Shield a wind tunnel model's front strut from the wind, so that the balance under the floor does not weigh the strut's drag. Your part is the main length of that shield, one a year.

The datum is the strut's axis at the tunnel floor, with the wind blowing aft. The part starts at 5 mm height, on a foot plate, and ends at 708 mm, where a rib closes it and carries a cap. Plate, rib and cap follow your outline. The rib needs an 88 mm hole on the axis, and screws 68 and 100 mm aft of it.

Inside stands a column of 80 mm diameter, up to a height of 640 mm, which may sway 7 mm and must not touch. At the foot the part must enclose a 110 mm hole. Another fairing begins 409 mm aft. The air moves at 60 m/s, 2.2 kPa, and meets the fairing at up to 30° to either side.

The shield should be as slim as the parts inside allow, with a round nose that tolerates wind from the side. I use a teardrop with an inside nose radius of 86 mm at the foot, and scale it to 0.64 at the top. Outside it measures about 177 × 373 mm below and 115 × 240 mm above.

Beside the column's top the wall is still 18 mm away, so 7 mm of sway leaves 11 mm. At the rib the inside half-width is 55 mm, enough for the 88 mm hole.

Because the upper outline is a scaled copy of the lower, straight lines join them and the skin unrolls flat. It can be laser cut as one blank and rolled step by step along those lines, with no forming tool for a single piece. I choose 2 mm DC01, which bends easily and welds. The inner edges meet at the tail with a gap of 0.3 mm or less and are welded there, which closes the section and makes it stiff against side wind.

The part in build123d (millimetres):

```python
"""Front fairing. The origin is on the strut's axis at the top of the foot plate, 5 mm above the tunnel floor; y runs aft, z up."""

from math import acos, cos, degrees, radians, sin
from build123d import *

FAIRING_T, FAIRING_FLAT, FAIRING_GAP, FLOOR_PLATE_T = 2, 3, 0.3, 5
FRONT_SECTION, FRONT_Y, FRONT_TOP, FRONT_TOP_Y, FRONT_TAPER = (86, 88, 460), -25, 708, -5, 0.64


def polar(radius, angle):
    return radius * cos(radians(angle)), radius * sin(radians(angle))


def flank(section):
    """Centre of a fairing's right flank, and the angles round it at which the flank starts and ends."""
    nose, half, radius = section
    start = half - 90
    centre = Vector(*polar(nose - radius, start)) + Vector(*polar(FAIRING_FLAT, half))
    return centre, start, degrees(acos((FAIRING_GAP / 2 - centre.X) / radius))


def teardrop(section, out=0, size=1):
    """One face of a fairing's wall as edges, from the trailing edge round the nose and back; the origin is the nose's centre."""
    nose, half, radius = section
    centre, start, end = flank(section)
    arc = [centre * size + Vector(*polar(radius * size + out, a)) for a in (end, (start + end) / 2, start)]
    shoulder = Vector(*polar(nose * size + out, start))
    left = [Vector(-p.X, p.Y) for p in (shoulder, *arc[::-1])]
    return [Edge.make_three_point_arc(*arc), Edge.make_line(arc[2], shoulder), Edge.make_three_point_arc(shoulder, (0, -nose * size - out), left[0]),
            Edge.make_line(left[0], left[1]), Edge.make_three_point_arc(*left[1:])]


def fairing_section(section, at=Pos(), size=1, wall=True, out=FAIRING_T):
    """A fairing's wall, or all that one of its faces encloses."""
    outer, inner = teardrop(section, out, size), teardrop(section, 0, size)
    with BuildSketch(Plane(at)) as sketch:
        with BuildLine():
            add(outer)
            if wall:
                add(inner)
                Line(outer[0] @ 0, inner[0] @ 0)
                Line(outer[-1] @ 1, inner[-1] @ 1)
            else:
                Line(outer[0] @ 0, outer[-1] @ 1)
        make_face()
    return sketch.sketch


FRONT_H = FRONT_TOP - FLOOR_PLATE_T

with BuildPart() as fairing:
    loft([fairing_section(FRONT_SECTION, Pos(0, FRONT_Y, 0)), fairing_section(FRONT_SECTION, Pos(0, FRONT_TOP_Y, FRONT_H), FRONT_TAPER)], ruled=True)

result = fairing.part
```
